After filtering, the user takes the funnel off and closes the bottle with this cap for storage at 4 °C or above.

The neck is GL45: 45 mm thread, 4 mm pitch, right hand. Taking the top of the rim as zero, the thread lies 9.8 to 17.8 mm down, a bead begins 22.7 mm down and the shoulder is 24 mm down. The rim ends in a lip of 20.2 mm radius, 0.6 mm wide, but the cap should also close other GL45 bottles with flat rims and smaller bores.

A flat silicone ring, 43 × 37 × 2 mm, makes the seal. It must stay in the cap without glue and be squeezed by about 0.3 mm. Gloved fingers tighten to 1.5 N·m, at times 2. The cap needn't be clear. It touches sterile medium and is gamma sterilised. Quantity: 250,000 a year.

Since it needn't be clear, the cap can be polypropylene, which takes an overtightened thread better than brittle polystyrene. It must be a medical grade stabilised for gamma: ordinary polypropylene turns brittle after the dose, and more so in storage, and the sleeve could then crack. It is injection moulded, with the thread on a core that unscrews.

The silicone ring presses into a recess of 42.3 mm under a flat ceiling. The recess is no wider than the thread's crests, or the core couldn't turn out. The ceiling backs the ring right across, so rims of other bores can seal too, though a broad flat rim squeezes the ring less.

The sleeve ends 20 mm below the rim, 2.7 mm short of the bead, so on this neck the seal closes before the sleeve can land.

Round the top of the sleeve is a wider disc, 63 mm across its 60 grip ribs. At that radius 1.5 N·m takes 48 N round the edge, against 61 N on the bare sleeve. The disc is hollow underneath, which keeps the wall near 2 mm, and the ribs run along the mould's pull. The gate is on a small pad in the middle of the top.

CAD program (CadQuery, mm):

```python
"""Storage cap. The ceiling backs a flat gasket, which seals on the rim of any GL45 neck, whatever its bore.

z = 0 at the cap's mouth, with the closed top up; the top of the bottle's rim comes to z = 20 (LIP_Z). BOTTLE_H, THREAD_FOOT and
SKIRT_Z (the mouth of the closed cap) are heights above the bench that the bottle stands on."""

from math import radians, tan
import cadquery as cq

DRAFT, ROOT_BLEND = tan(radians(0.7)), 0.4
THREAD_R = 22.5
PITCH = 4
CREST_R = THREAD_R - 0.34 * PITCH  # the crests of a female GL45 thread
BOTTLE_H = 132.3  # GL45 neck: 24 from shoulder to rim
THREAD_FOOT = 114.5
SKIRT_Z = 112.3
GASKET_T = 2
SQUEEZE = 0.32
LIP_Z, LEAD_IN = BOTTLE_H - SKIRT_Z, THREAD_FOOT - SKIRT_Z
SEAT_Z = LIP_Z + GASKET_T - SQUEEZE
GASKET_Z = SEAT_Z - GASKET_T
CAP_WALL, CAP_DISC_R, CAP_DISC_H, CAP_RIBS, CAP_RIB_R = 2, 31, 6.7, 60, 0.6
CAP_RING_R = 25.5
CAP_RIM_H = 1.2
CAP_PAD_R = 3
CAP_H = SEAT_Z + CAP_WALL
CAP_TOP = CAP_H + CAP_RIM_H
DISC_Z = CAP_TOP - CAP_DISC_H


def section(*corners):
    """A sketch for the XZ plane through corners (r, z) or (r, z, radius)."""
    points = [c[:2] for c in corners]
    face = cq.Sketch().polygon(points + points[:1])
    for r, z, radius in [c for c in corners if len(c) == 3]:
        face = face.reset().vertices(cq.selectors.NearestToPointSelector((r, z, 0))).fillet(radius)
    return face.reset()


def gl45_bore():
    """Corners of the cap's bore, from the ceiling to the mouth. The gasket's recess is no wider than the thread's
    crests, so that the core can turn out through them; the thread runs out in the cone that leads the gasket in"""
    return (CREST_R, SEAT_Z, ROOT_BLEND), (CREST_R, GASKET_Z), (THREAD_R, LIP_Z - 1.5), (THREAD_R, LEAD_IN), (THREAD_R + 0.5, 0)


sleeve, brim = THREAD_R + CAP_WALL, CAP_DISC_R - CAP_WALL

# GL45 sleeve under a wide disc with a raised rim and gate pad
profile = section((0, SEAT_Z), *gl45_bore(), (sleeve - SEAT_Z * DRAFT, 0),
                  (sleeve, SEAT_Z, ROOT_BLEND), (CAP_RING_R + 0.6, SEAT_Z), (CAP_RING_R + 2.6, CAP_TOP - CAP_WALL, ROOT_BLEND),
                  (brim, CAP_TOP - CAP_WALL, ROOT_BLEND), (brim + 0.3, DISC_Z), (CAP_DISC_R, DISC_Z), (CAP_DISC_R - 0.2, CAP_TOP, 1),
                  (CAP_RING_R + 2, CAP_TOP), (CAP_RING_R, CAP_H, 1), (CAP_PAD_R, CAP_H, 1), (CAP_PAD_R / 2, CAP_TOP), (0, CAP_TOP))
cap = cq.Workplane("XZ").placeSketch(profile).revolve(360, (0, 0, 0), (0, 1, 0))

# Grip ribs
rib = cq.Solid.makeCone(CAP_RIB_R, CAP_RIB_R - 0.1, CAP_DISC_H - 1.2)
ribs = (
    cq.Workplane("XY", origin=(0, 0, DISC_Z))
    .polarArray(CAP_DISC_R - 0.1, 0, 360, CAP_RIBS)
    .eachpoint(lambda loc: rib.moved(loc), True)
)

result = cap.union(ribs)
```
